Inside a robot joint, cables leave plugs on a round board and dive down a tube in the middle. As the joint turns, they twist. Tie them down so that neither twist nor weight reaches the plugs; take 10 N.

Origin: the joint's axis on the board's top face. Two hexagon posts, 7 mm across flats and 18 high, stand at (±31.1, −31.1). The cap's bosses rest on them. The power plug is 8.4 mm high and ends at (0, −18). Its two cores, 3.8 mm thick and 7.2 apart, leave toward +y at a height of 4.2. The signal cable, 3 mm thick, leaves its plug at (−18, 3) toward +x at a height of 2.6. Cable ties are 2.5 mm wide.

It must go on after the cables are plugged, without screws of its own. 600 a year.

The posts and the cap already make a clamp, so the anchor drops over two posts and the cap's bosses keep it there. It ends at 17.5 mm, 0.5 below the posts' tops, to let the cap still seat on the posts. A print holds about ±0.3 mm, so a tall one stays 0.2 mm below them; with its top at 17.8 mm it would stand 0.1 mm above the posts and carry the cap. A short one can lift by 0.8 mm, far less than the 2.3 mm by which the wide pad overlaps the power plug.

The beam between the posts begins at 8.7 mm, 0.3 above the power plug. From it an 11 mm wide arm runs over the plug to the tube, with a side arm for the signal cable. Under them, two pads reach down to the cables: 11 mm wide for the power cores, 3 mm for the signal cable, each 4.4 mm long for one tie. The wide pad stands right before the power plug, which therefore can't back out.

The post holes are 8.5 mm, round the hexagon's 8.1 mm corners. Below the beam the sleeves are cut to half rings.

A mould could draw it straight, pads and all, but the solid beam and arm, 8.8 mm thick, would sink unless they were cored. At 600 a year I print it in PA12, which is tough enough for the ties.

The model, in CadQuery:

```python
"""Main cable anchor. Stands on the board round two of its posts, under the cap's bosses. The harness is tied to its two pads, and the 48 V plug can't back out past the wider."""

from math import cos, radians, sqrt
import cadquery as cq

SOCKET_HEAD = {3: (5.5, 2.5), 4: (7, 3), 5: (8.5, 4), 6: (10, 5), 8: (13, 6), 10: (16, 8)}  # ISO 4762: head, key
STRAP_T = 1
STRAP_OUT = 2.5
SIGNAL = 3
PLUGS = {  # what it is, length of the socket and of the plug before it, width, height, grams
    "Main board plug": ("XT60 plug and right-angle socket, 30 A, 60 A for a minute", 18, 9, 15.6, 8.4, 8),
    "Signal plug": ("JST GH plug and right-angle socket, latched, six poles, 1 A", 5, 2, 10.8, 4.2, 0.5)}
PLUG_PINS = {  # from the socket's mouth to its pins, their number, pitch and hole
    "Main board plug": (16.4, 2, 7.2, 2.7)}


class Joint:
    """One size of joint. z runs from the housing's mouth to the cap, x toward the neck."""

    def __init__(self, name, post_r, post_m, post_h, core, plugs):
        self.name = name
        self.post_r, self.post_m, self.post_h = post_r, post_m, post_h
        self.core, self.plugs = core, plugs


BIG_END = dict(post_r=44, post_m=4, post_h=18, core=3.8,
               plugs={"tube": ("Main board plug", 0, -18, 90), "tube signal": ("Signal plug", -18, 3, 0)})
LARGE = Joint("Shoulder", **BIG_END)
UP = (True, True, False)


def plug_places(j):
    """The board's plugs: piece and place, x along the cable as it leaves."""
    return {use: (name, cq.Location((x, y, 0), (0, 0, 1), heading)) for use, (name, x, y, heading) in j.plugs.items()}


def board_ties(j):
    """For the cables that go down the tube: the middle of each tie on the board, x along the cables, and their width and diameter."""
    ties = {}
    for use, diameter in (("tube", j.core), ("tube signal", SIGNAL)):
        name, spot = plug_places(j)[use]
        height, pitch = max(PLUGS[name][4] / 2, diameter / 2 + STRAP_T + 0.1), PLUG_PINS[name][2] if name in PLUG_PINS else 0
        ties[use] = spot * cq.Location((STRAP_OUT, 0, height)), pitch + diameter, diameter
    return ties


def anchor_top(j):
    return j.post_h - 0.5  # a print holds 0.3, and must not carry the cap


j = LARGE

hole, post = SOCKET_HEAD[j.post_m][0] / sqrt(3) + 0.2, j.post_r * cos(radians(45))
(_, width, _), (signal, *_) = board_ties(j).values()
signal_x, signal_y, _ = signal.toTuple()[0]
deck, sleeves = PLUGS[j.plugs["tube"][0]][4] + 0.3, [(x * post, -post) for x in (-1, 1)]
thickness = anchor_top(j) - deck

anchor = (
    cq.Workplane("XY", origin=(0, -post, deck))
    .box(2 * post, 2 * j.post_m, thickness, centered=UP)
    .union(
        cq.Workplane("XY", origin=(0, -post, deck))
        .box(width, post + signal_y + SIGNAL / 2, thickness, centered=(True, False, False))
    )
    .union(
        cq.Workplane("XY", origin=(signal_x - STRAP_OUT + 0.3 + 0.0, signal_y, deck))
        .box(STRAP_OUT - 0.3 - signal_x, SIGNAL, thickness, centered=(False, True, False))
    )
    .union(cq.Workplane("XY", origin=(0, 0, deck)).pushPoints(sleeves).circle(hole + 1.3).extrude(thickness))
)

half_sleeves = (
    cq.Workplane("XY")
    .pushPoints(sleeves)
    .circle(hole + 1.3)
    .extrude(deck)
    .intersect(cq.Workplane("XY").box(2 * post, 4 * post, deck, centered=UP))
)
anchor = anchor.union(half_sleeves).cut(
    cq.Workplane("XY").pushPoints(sleeves).circle(hole).extrude(anchor_top(j))
)

for tie, across, diameter in board_ties(j).values():
    foot = tie * cq.Location((0, 0, diameter / 2))
    anchor = anchor.union(
        cq.Workplane(cq.Plane(foot))
        .box(2 * (STRAP_OUT - 0.3), across, deck - foot.toTuple()[0][2], centered=UP)
    )

result = anchor
```
